- Ring that keeps heat in round the plastic bay of a tube heater, and away from the electronics beside it.
- Datum: the bay's vertical axis, heights from the plate's flange below; y back.
- Three rings, stacked, cover the wall from height 3 to 15.
- The bay's outside measures 80.9×50.9 at height 3 and widens evenly to 81.9×51.9 at height 15.
- Screw bosses, 7.6 across, stand at (±46,32) and (±38,−37); the rings must pass them when pushed up from below.
- The bay's wall may reach 100 °C. No liquid gets here.
- No load but its own weight; it must not slip down.
- 9,000 rings a year, three in each unit.

Dry heat and no load suit a soft silicone foam. Sheet 4 mm thick cuts cleanly on a steel-rule die, and three equal rings make up the 12 mm of height from one tool.

The bore is 81.4 x 51.4 mm: 0.25 mm loose on each side at the foot of the wall and 0.25 mm tight at the top, so one size fits the whole taper. Adhesive holds the top ring to the wall and each lower ring to the one above.

The ring is 4 mm wide, 89.4 x 59.4 mm outside. Its outer corners are rounded to 7.5 mm and pass the rear bosses with more than 1 mm to spare. For 50 K across the foam, the three together let through about 0.00006 x 3,270 x 50 / 4 = 2.5 W.

The part in OpenSCAD (millimetres):

```openscad
// Insulation: one ring, centred on the bay's axis, with its underside at z = 0.
// In place, the three undersides are at heights 3, 7 and 11 from the plate's flange.

$fn = 96;

foam_bore = [81.4, 51.4, 3.5];  // length, width, corner radius
foam = 4;

function grown(size, by) = [size[0] + 2 * by, size[1] + 2 * by, size[2] + by];

outer = grown(foam_bore, foam);
inner = foam_bore;
thickness = foam;

module rectangle_rounded(size) {
    offset(r = size[2])
        square([size[0] - 2 * size[2], size[1] - 2 * size[2]], center = true);
}

linear_extrude(height = thickness)
    difference() {
        rectangle_rounded(outer);
        rectangle_rounded(inner);
    }
```
